A belt outside a robot's wrist has to drive a mitre gear inside it, and this shaft links the two. We make 200 robots a year, with one shaft in each. Measured outward from the gears' common apex:

- mitre gear: 12 mm bore, 4 mm keyway, set screw at 27 mm, hub ending at 35 mm, but for a 14.6 mm collar that reaches the bearing's inner ring at 36 mm; the other gear's shaft ends 14 mm from the apex
- ball bearings 12 × 21 × 5, at 36 to 41 and 60 to 65 mm
- lip seal for a 14 mm shaft, 65 to 72 mm, with grease inside and a dry belt outside
- toothed pulley: 14 mm bore, 5 mm keyway, 74 to 90 mm, set screw at 82 mm

It turns at up to 5,800 rpm both ways, and reverses constantly with 0.7 N·m. The belt pulls with about 200 N.

Strength is no issue. The belt bends the shaft at the outer bearing with 200 × 19.5 mm = 3.9 N·m, which is 23 MPa in a 12 mm section. Wear and play decide instead.

The seal's lip rubs at 14 mm × π × 5,800/60,000 = 4.3 m/s. Its land is therefore induction-hardened, for which C45 suits, and plunge-ground, as a spiral grinding mark would pump grease out toward the belt.

The shaft is 76 mm long: 12 mm thick under gear and bearings, and 14 mm under seal and pulley. The step at 65 mm is the shoulder for the outer bearing.

Constant reversing would work set screws loose, so keys carry the torque, in seats 14 and 12 mm long. The set screws only hold gear and pulley endwise, on flats milled 1 mm deep, where their burrs cannot score the bores.

CAD program (CadQuery, mm):

```python
"""Cross shaft."""

import cadquery as cq

KEY_RISE = {4: 1.5, 5: 2, 6: 2.5}  # how far a DIN 6885 key of each width stands out of its shaft
PRESS = 0.02
SMALL_SHAFT, SMALL_KEY = 14, 5
SMALL_COLLAR = 14
PULLEY_W = 16
CHEEK_X = 60
PULLEY_X = CHEEK_X + SMALL_COLLAR
CROSS_SEAL = (14, 24, 7)
TRUNNION_OUT = 72
CROSS_SHOULDER = TRUNNION_OUT - CROSS_SEAL[2]
MITRE_BORE = 12
MITRE_SCREW = 27
CROSS_IN, CROSS_OUT, CROSS_FLAT, CROSS_FLAT_W = 14, PULLEY_X + PULLEY_W, 1, 6
# shaft, key, length, z: keys carry the torque between the shaft and its pulley and mitre gear; the set screws only hold these endwise
MITRE_KEY, PULLEY_KEY = (MITRE_BORE, 4, 14, 25), (SMALL_SHAFT, SMALL_KEY, 12, PULLEY_X + PULLEY_W / 2)


def key_top(shaft, key):
    return shaft / 2 + KEY_RISE[key]


CROSS_SHAFT_R = (MITRE_BORE + PRESS / 4) / 2
CROSS_FLATS = [(MITRE_BORE, MITRE_SCREW), (SMALL_SHAFT, PULLEY_X + PULLEY_W / 2)]  # diameter and place of each set screw's flat
CROSS_END_R = (SMALL_SHAFT - PRESS / 2) / 2  # h6 under the pulley and the seal, whose land is hardened and plunge-ground


def keyseat(shaft, key, length, z):
    return (
        cq.Workplane("YZ", origin=(key_top(shaft, key) - key, 0, z))
        .slot2D(length, key, 90)
        .extrude(key)
    )


r, end = CROSS_SHAFT_R, CROSS_END_R
result = (
    cq.Workplane("XZ")
    .polyline([(0, CROSS_IN), (r - 0.5, CROSS_IN), (r, CROSS_IN + 0.5), (r, CROSS_SHOULDER), (end, CROSS_SHOULDER), (end, CROSS_OUT - 0.5), (end - 0.5, CROSS_OUT), (0, CROSS_OUT)])
    .close()
    .revolve(360, (0, 0, 0), (0, 1, 0))
)
for d, z in CROSS_FLATS:
    flat = cq.Workplane("XY", origin=(CROSS_FLAT - 1.5 * d, 0, z)).box(d, 2 * d, CROSS_FLAT_W, centered=(False, True, True))
    result = result.cut(flat)

result = result.cut(keyseat(*MITRE_KEY)).cut(keyseat(*PULLEY_KEY))
```
